Design the moving half of a spring detent that holds a drone's folding arm open. Each aircraft has four, so 3,200 a year.

Measure from the hinge axis. The fixed half is a hardened steel disc, 11 mm in diameter, with 90° V-notches 1.1 mm deep across its face. Your part is pushed against it by a coil spring, outside 10.2 mm, with 100 N. It must not turn, but must slide at least 1.1 mm along the axis as the arm is folded. For this the pocket round it, 11.05 mm at its tightest, has two opposite keyways, at least 3.1 mm wide and reaching out to 6.65 mm. With the arm open against its stop, it would have to open 5° further to bring the notch square to the keyways, so that your part rests on one flank and keeps pressing the arm home.

In two of the hinges a 5 mm bush runs through the middle, in the other two a 6 mm shaft. One part should serve both.

Flight tries to fold the arm with up to 0.3 N m, and the detent must hold that without counting on friction. It works outdoors and gets no maintenance.

The torque comes from the flank. A 45° ridge that reaches out to 5.5 mm turns 100 N into 0.55 N m, nearly twice what flight asks. The part is therefore as wide as its pocket allows, 11 mm.

The ridge rubs along a narrow edge at every fold. That calls for a hardening steel, 42CrMo4, milled, then hardened and nickel-plated against rust. Ridge, outline and bore are cut in one set-up, so the ridge stays square to the ears.

The disc is 2.2 mm thick. Two ears, 3 mm wide and 13 mm over both, slide in the keyways. A cutter can't leave a sharp corner where an ear meets the disc, and a radius there would foul the keyway's edge, so the roots have 2.2 mm wide reliefs. The ridge's crest is cut flat 0.15 mm short of its point, which keeps it off the bottom of the notch.

The 6.2 mm bore clears the shaft and the bush alike.

CAD program (build123d, mm):

```python
"""Sliding cam. Ears along y run in the pocket's keyways; the ridge lies along x, on its face at z = 0."""

from build123d import *

CAM_D = 11
CAM_T = 2.2
RIDGE = 1.1
KEY_W, KEY_R = 3, 6.5  # ears of the sliding cam
SHAFT_D = 6


def turned(*profile):
    """A solid about z from its profile (r, z); a third number rounds that corner."""
    with BuildPart() as body:
        with BuildSketch(Plane.XZ) as half:
            Polygon(*(p[:2] for p in profile), align=None)
            for r, z, radius in (p for p in profile if len(p) > 2):
                fillet(half.vertices().sort_by_distance((r, z, 0))[0], radius)
        revolve(axis=Axis.Z)
    return body.part.solid()


def vee(angle, z, way_up):
    """A 90 degree ridge across a cam's face at z, pointing up (1) or down (-1)."""
    with BuildPart() as ridge:
        with BuildSketch(Plane.YZ.rotated((0, 0, angle))):
            Polygon((-RIDGE - 0.2, z - 0.2 * way_up), (RIDGE + 0.2, z - 0.2 * way_up), (0, z + RIDGE * way_up), align=None)
        extrude(amount=CAM_D, both=True)
    return ridge.part


with BuildPart() as cam:
    with BuildSketch(Plane.XY.offset(-CAM_T)):
        Circle(CAM_D / 2)
        RectangleRounded(KEY_W, 2 * KEY_R, 0.4)
        with GridLocations(KEY_W + 2.2, CAM_D + 1.1, 2, 2):
            SlotOverall(4, 2.2, rotation=90, mode=Mode.SUBTRACT)  # reliefs at the ears' roots
        Circle(SHAFT_D / 2 + 0.1, mode=Mode.SUBTRACT)
    extrude(amount=CAM_T)
    add(vee(0, 0, 1) & turned((SHAFT_D / 2 + 0.1, -1), (CAM_D / 2, -1), (CAM_D / 2, RIDGE - 0.15), (SHAFT_D / 2 + 0.1, RIDGE - 0.15)))

result = cam.part
```
